Inside a washable talking toy, a plastic electronics case has to slide in and out from below without catching the loose fibre filling. Design the lining that keeps the two apart.

The case is 29 x 50 mm in plan and 80 mm tall. Its lower end stands 0.7 mm above the top of a tricot belly panel, which is the datum, and other parts carry its weight. The panel has a window of 29.3 x 51.3 mm, and the lining's mouth must be fixed round it. A 0.8 mm lead hangs in a slack loop along one narrow side of the case and leaves through the top, 12 mm off centre toward that side. Its plug, 5.6 x 6 mm, must pass once during assembly. A speaker and a microphone work through one of the broad sides. Soft foam surrounds the lining. The toy is hand washed, and 20,000 are made a year.

Thin woven polyester, 0.5 mm, lets sound through, dries quickly and slides on plastic. One flat blank, cut by laser so that its edges are sealed, folds into a roof and four walls.

The inside matches the window at 29.3 x 51.3 mm. That is 0.3 mm of play on the case, plus 1 mm along the narrow side for the 0.8 mm lead. The roof lies 2 mm above the case to leave room for the lead's loop.

The broad walls carry 6 mm laps that turn round onto the narrow walls, where they are stitched, so no seam lies over the speaker. Four feet turn outward at the bottom and are sewn to the belly panel.

The slot in the roof is 11 x 3 mm. Its edge measures 25 mm round, just more than the plug's 23 mm, so the cloth opens to let the plug through. A bar tack then closes it on the lead.

The model, in CadQuery:

```python
"""Core pouch. Its mouth is down, and its four feet are stitched to the belly panel round the window.

The panel's top is z = 4, the window's centre is x = y = 0, and the front, where the lead hangs, is toward -y.
"""

import cadquery as cq

HEM = 1
BELLY_T = 1
FLAP_T = 2
PAD_T = 3
PAD_SQUEEZE = 0.3
CLOTH = 0.5
POUCH_PLAY, POUCH_LAP, FOLD_R, LAP_GAP = 0.15, 6, 0.5, 0.1  # the pouch is one flat blank, folded and stitched through its laps
LEAD_ROOM, HEADROOM = 1, 2  # the touch lead's slack hangs before the core, and leaves over it
LEAD_SLOT, LEAD_SLOT_Y = (11, 3), -12  # it passes the touch plug; the bar tack that then shuts it and grips the lead is not drawn
CASE_W = 50
CASE_H = 80
CASE_BACK = 13.5
CASE_FRONT = 15.5
LINING_Z = FLAP_T + HEM
FOOT_Z = LINING_Z + BELLY_T
CORE_Z = FLAP_T + PAD_T - PAD_SQUEEZE + CASE_H / 2
POUCH_X, POUCH_Y = ((size / 2 + POUCH_PLAY + CLOTH) for size in (CASE_BACK + CASE_FRONT, CASE_W + LEAD_ROOM))
POUCH_TOP, POUCH_END = CORE_Z + CASE_H / 2 + HEADROOM + CLOTH, POUCH_Y + LAP_GAP + CLOTH

fold = FOLD_R + CLOTH  # the outside radius of a fold


def strip(wall, width):
    """A strip of cloth over the pouch along x, down both walls and out into two feet."""
    inside, toe = wall - CLOTH, wall - CLOTH / 2 + POUCH_LAP
    half = [
        (toe, FOOT_Z),
        (toe, FOOT_Z + CLOTH),
        (wall, FOOT_Z + CLOTH),
        (wall, POUCH_TOP),
    ]
    under = [(inside, POUCH_TOP - CLOTH), (inside, FOOT_Z)]
    outline = half + [(-x, z) for x, z in reversed(half)]
    outline += [(-x, z) for x, z in reversed(under)] + under
    return (
        cq.Workplane("XZ")
        .workplane(offset=-width / 2)
        .polyline(outline)
        .close()
        .extrude(width)
        .edges("|Y exc (<X or >X or <Z or >Z)")
        .fillet(FOLD_R)
        .edges("(|Y and (<Z or >Z)) exc (<X or >X)")
        .fillet(fold)
    )


across = strip(POUCH_X, 2 * (POUCH_Y - fold))
along = strip(POUCH_Y, 2 * (POUCH_X - fold)).rotate((0, 0, 0), (0, 0, 1), 90)

# one side wall, ending in laps
lap_x = POUCH_X - CLOTH / 2 - POUCH_LAP
around = (
    cq.Workplane("XY", origin=(0, 0, FOOT_Z + fold))
    .polyline([
        (lap_x, -POUCH_END),
        (POUCH_X, -POUCH_END),
        (POUCH_X, POUCH_END),
        (lap_x, POUCH_END),
        (lap_x, POUCH_END - CLOTH),
        (POUCH_X - CLOTH, POUCH_END - CLOTH),
        (POUCH_X - CLOTH, CLOTH - POUCH_END),
        (lap_x, CLOTH - POUCH_END),
    ])
    .close()
    .extrude(POUCH_TOP - FOOT_Z - 2 * fold)
    .edges("|Z exc (<X or >X or <Y or >Y)")
    .fillet(FOLD_R)
    .edges("|Z and >X")
    .fillet(fold)
)

pouch = across.union(along).union(around).union(around.mirror("YZ"))

lead_slot = (
    cq.Workplane("XY", origin=(0, LEAD_SLOT_Y, POUCH_TOP))
    .slot2D(*LEAD_SLOT)
    .extrude(-CLOTH)
)

result = pouch.cut(lead_slot)
```
